Behind the perforated front of a robot's right shin cover sits a 70 mm loudspeaker, 10 W and 150 g. Design the mount that joins it to the cover and keeps its sound from leaking into the leg. The speaker has a flat round rim and two ears, above and below, with 3.3 mm holes 76 mm apart. Its mounting plane is vertical. Ahead of that plane the cover's curved inner face is about 16 mm away on the speaker's axis and 19 mm at the edge nearer the robot's middle, and it closes to about 2 mm at the outer edge. The perforations fill a circle of 66.5 mm. The cover is painted ABS and may show no fastener. It lives indoors, and 60 are wanted each year.

The mount has one flat face and one that follows a curved shell, so its depth changes all the way round. Printing makes that shape without a tool. PETG serves for a load of 1.5 N, and the flat speaker seat goes down on the print bed, so no supports are needed.

It is a ring 74 mm outside and 68 mm inside. The bore clears the 66.5 mm of perforations, and the closed wall leads the sound to them. The front edge is cut to the cover's inner surface less 0.15 mm for adhesive, so the bond runs all round and nothing shows outside.

Two 9 mm bosses stand at the speaker's ears. Each has a 2.5 mm pilot hole, 9 mm deep, for a 2.9 mm tapping screw. The upper boss is the shallower, about 12 mm, and the hole still ends short of the cover.

CAD program (CadQuery, mm):

```python
"""Right speaker ring, drawn where it stands in the robot: x = 0 is the robot's middle, -y its front, and z the height over the floor.
The speaker's axis lies at x = -111, z = 482, and its mounting plane at y = -136."""

import math
import cadquery as cq

WALL = 3  # vacuum-formed covers
DRAFT = math.tan(math.radians(2.5))  # either side of their partings
BOND = 0.15  # glue line
PILOT = {2.2: 1.9, 2.9: 2.5}  # pilot holes for tapping screws
HEM, SHIN_Y, LEG_GAP = 228, -8, 32
SHIN_POWER, SHIN_DENT = 3.1, 33
# z, half, front, back, arch
SHIN_ROWS = [(z, a, SHIN_Y - b, SHIN_Y + b, arch) for z, a, b, arch in (
    (212, 248, 190, 0), (HEM, 242, 185, 0), (256, 232, 176, 0), (280, 227, 172, 0), (360, 217.5, 166, -4), (455, 208.5, 160, -12), (490, 205, 157, -16), (558, 198, 152, -22))]
SPEAKER_X, SPEAKER_Z, SPEAKER_SEAT, SPEAKER_PITCH = 111, 482, -136, 76
Z = cq.Vector(0, 0, 1)


def running(steps):
    """The running total of some steps, from 0."""
    out = [0]
    for step in steps:
        out.append(out[-1] + step)
    return out


def ring(row, count):
    """Points at even steps round a row, anticlockwise from the middle of the back. It is widest at the parting, and drafted."""
    z, width, front, back, arch = row
    half = []
    for k in range(361):
        c, s = math.cos(math.radians(k / 2)), math.sin(math.radians(k / 2))
        depth = back - SHIN_Y if c > 0 else SHIN_Y - front
        r = (abs(c) ** SHIN_POWER + abs(s) ** SHIN_POWER) ** (-1 / SHIN_POWER)
        x = r * s * (width - DRAFT * depth * r * abs(c))
        y = SHIN_Y + r * c * (depth - SHIN_DENT * math.exp((LEG_GAP / 2.5 - math.hypot(x, LEG_GAP / 2.5)) / LEG_GAP))
        half.append((x, y))
    run = running(math.dist(a, b) for a, b in zip(half, half[1:]))
    half = [along(run, half, run[-1] * k / (count // 2)) for k in range(count // 2 + 1)]
    whole = [(-x, y) for x, y in half] + half[-2:0:-1]
    return [cq.Vector(x, y, z + arch * (x / width) ** 2) for x, y in whole]


def along(keys, values, key):
    """Straight interpolation in a table."""
    k = min(max(sum(v <= key for v in keys), 1), len(keys) - 1)
    t = (key - keys[k - 1]) / (keys[k] - keys[k - 1])
    return tuple(a + (b - a) * t for a, b in zip(values[k - 1], values[k]))


def faired(rows, count):
    """Rows at even steps, on curves that pass through the given ones and never overshoot them."""
    steps = [math.hypot(b[0] - a[0], max(abs(v - u) for u, v in zip(a[1:4], b[1:4]))) for a, b in zip(rows, rows[1:])]
    rates = [[(v - u) / h for u, v in zip(a, b)] for a, b, h in zip(rows, rows[1:], steps)]
    slopes = [rates[0], *([2 * p * q / (p + q) if p * q > 0 else 0 for p, q in zip(a, b)] for a, b in zip(rates, rates[1:])), rates[-1]]
    starts, out = running(steps), []
    for i in range(count):
        s = starts[-1] * i / (count - 1)
        k = min(sum(v <= s for v in starts) - 1, len(steps) - 1)
        t, h = (s - starts[k]) / steps[k], steps[k]
        out.append(tuple((1 + 2 * t) * (1 - t) ** 2 * a + t * (1 - t) ** 2 * h * p + t * t * (3 - 2 * t) * b + t * t * (t - 1) * h * q
                         for a, b, p, q in zip(rows[k], rows[k + 1], slopes[k], slopes[k + 1])))
    return out


def spread(points, by, rise=0):
    """A ring moved outward, and up."""
    return [p + (points[(j + 1) % len(points)] - points[j - 1]).cross(Z).normalized() * by + Z * rise for j, p in enumerate(points)]


def sunk(rings, depth):
    """The rings of the surface that lies so far inside this one, up to the crease at the last ring but one; the flat bottom sinks too."""
    count, crease, out = len(rings[0]), len(rings) - 2, []
    for i, points in enumerate(rings[:-1]):
        out.append([])
        for j, p in enumerate(points):
            round_way = (points[(j + 1) % count] - p).normalized() + (p - points[j - 1]).normalized()
            m = round_way.cross(p - rings[i - 1][j]).normalized() if i else Z * -1
            n = round_way.cross(rings[i + 1][j] - p).normalized()
            way = (m + n) * (1 / (1 + m.dot(n))) if i in (0, crease) else (m + n).normalized()
            out[-1].append(p - way * depth)
    return out


def shin_skin(depth):
    """The smooth side of both shins, from the hem to the shoulder at the knee, sunk by depth."""
    legs = [ring(r, 96) for r in faired(SHIN_ROWS, 22)]
    rings = sunk([*legs, spread(legs[-1], -5, 7)], depth)
    wires = [cq.Wire.assembleEdges([cq.Edge.makeSpline(r, periodic=True, parameters=list(range(len(r) + 1)))]) for r in rings]
    return cq.Workplane(obj=cq.Solid.makeLoft(wires)).faces("%BSPLINE").val()


def make_left_speaker_ring():
    ears = [(0, s * SPEAKER_PITCH / 2) for s in (1, -1)]
    length = SPEAKER_SEAT + 200
    return (
        cq.Workplane("XZ", origin=(SPEAKER_X, SPEAKER_SEAT, SPEAKER_Z))
        .circle(74 / 2).extrude(length)
        .pushPoints(ears).circle(9 / 2).extrude(length)
        .moveTo(0, 0).circle(68 / 2).cutBlind(length)
        .pushPoints(ears).circle(PILOT[2.9] / 2).cutBlind(9)
        .split(shin_skin(WALL + BOND))
        .solids(">Y")
    )


result = make_left_speaker_ring().mirror("YZ")
```
